Inside the air valve of a prosthetic knee, a loose 2 mm ball lets air down through a hollow knob and blocks it on the way up. This part closes the knob's tail beneath the ball. From the tail's end upwards there is an M3 × 0.5 thread for 5 mm, then a 2.5 mm bore; the ball shuts with its centre 6.5 mm up and should drop about 0.8 mm to open. Air must still pass when it rests. A rubber lip seal, 4 mm inside and 8 mm outside, sits round the tail and must not slide off its end. Other air has to flow past the outside, in the valve body's 8 mm bore, which ends 1.6 mm below the tail at the knob's middle setting. There is 5.8 mm of free depth below the tail with the knob screwed fully in.

Two jobs meet here: a rest for the ball and a shoulder for the seal. One small turned screw in brass C360 does both.

The spigot reaches 5 mm up the tail. Its 1.4 mm through hole carries the air, and the ball rests on the hole's rim with its centre 5.7 mm up, which gives 0.8 mm of lift. A ball on a plain rim would shut the hole, so a slot 1 mm wide and 1 mm deep crosses the tip and lets air in underneath. The last 0.8 mm of the tip is reduced to 2.3 mm to clear the incomplete turns at the end of the tapped thread; it stops level with the start of the 2.5 mm bore.

The head is 6.8 mm across, wide enough to back the lip seal, and leaves a ring 0.6 mm wide to the 8 mm bore for the other air. It is 4 mm high; two flats, 5.5 mm apart, take a spanner.

The part in build123d (millimetres):

```python
"""Check retainer."""

from build123d import *

RETAINER_L, RETAINER_TIP_D, RETAINER_HOLE_D, RETAINER_SLOT = 5, 2.3, 1.4, 1
RETAINER_THREAD_D = 3
RETAINER_THREAD_L = 4.2
RETAINER_RELIEF_W = 1.2
RETAINER_HEAD_D, RETAINER_HEAD_T, RETAINER_FLATS, RETAINER_FLATS_H = 6.8, 4, 5.5, 2  # it backs the lip seal, and touches the valve body nowhere
SUB = Mode.SUBTRACT


def half_section(corners):
    """The sketch of a round piece through corners (diameter, height), or (diameter, height, chamfer)."""
    spots, outline = [Vector(c[0] / 2, c[1]) for c in corners], []
    for k, (corner, spot) in enumerate(zip(corners, spots)):
        beside = (spots[k - 1], spots[(k + 1) % len(spots)])
        outline += [spot + (other - spot).normalized() * corner[2] for other in beside] if len(corner) > 2 else [spot]
    with BuildSketch(Plane.XZ) as sketch:
        with BuildLine():
            Polyline(outline, close=True)
        make_face()
    return sketch.sketch


def turn(*corners, mode=Mode.ADD):
    revolve(half_section(corners), Axis.Z, mode=mode)


def groove(floor_d, open_d, z, width):
    turn((floor_d, z - width / 2), (open_d, z - width / 2), (open_d, z + width / 2), (floor_d, z + width / 2), mode=SUB)


def both_sides(x):
    return (x, -x)


foot = -RETAINER_HEAD_T
spigot = [(RETAINER_THREAD_D, 0), (RETAINER_THREAD_D, RETAINER_THREAD_L - 0.3), (RETAINER_TIP_D, RETAINER_THREAD_L), (RETAINER_TIP_D, RETAINER_L)]
with BuildPart() as retainer:
    turn((RETAINER_HOLE_D, foot), (RETAINER_HEAD_D, foot), (RETAINER_HEAD_D, 0), *spigot, (RETAINER_HOLE_D, RETAINER_L))
    groove(RETAINER_TIP_D, RETAINER_THREAD_D + 1, RETAINER_RELIEF_W / 2, RETAINER_RELIEF_W)
    with Locations(*((0, y, foot) for y in both_sides(RETAINER_FLATS / 2 + 1))):  # flats take a spanner
        Box(RETAINER_HEAD_D, 2, 2 * RETAINER_FLATS_H, mode=SUB)
    with Locations((0, 0, RETAINER_L)):  # a slot lets air past the resting ball
        Box(RETAINER_HEAD_D, RETAINER_SLOT, 2 * RETAINER_SLOT, mode=SUB)

result = retainer.part
```
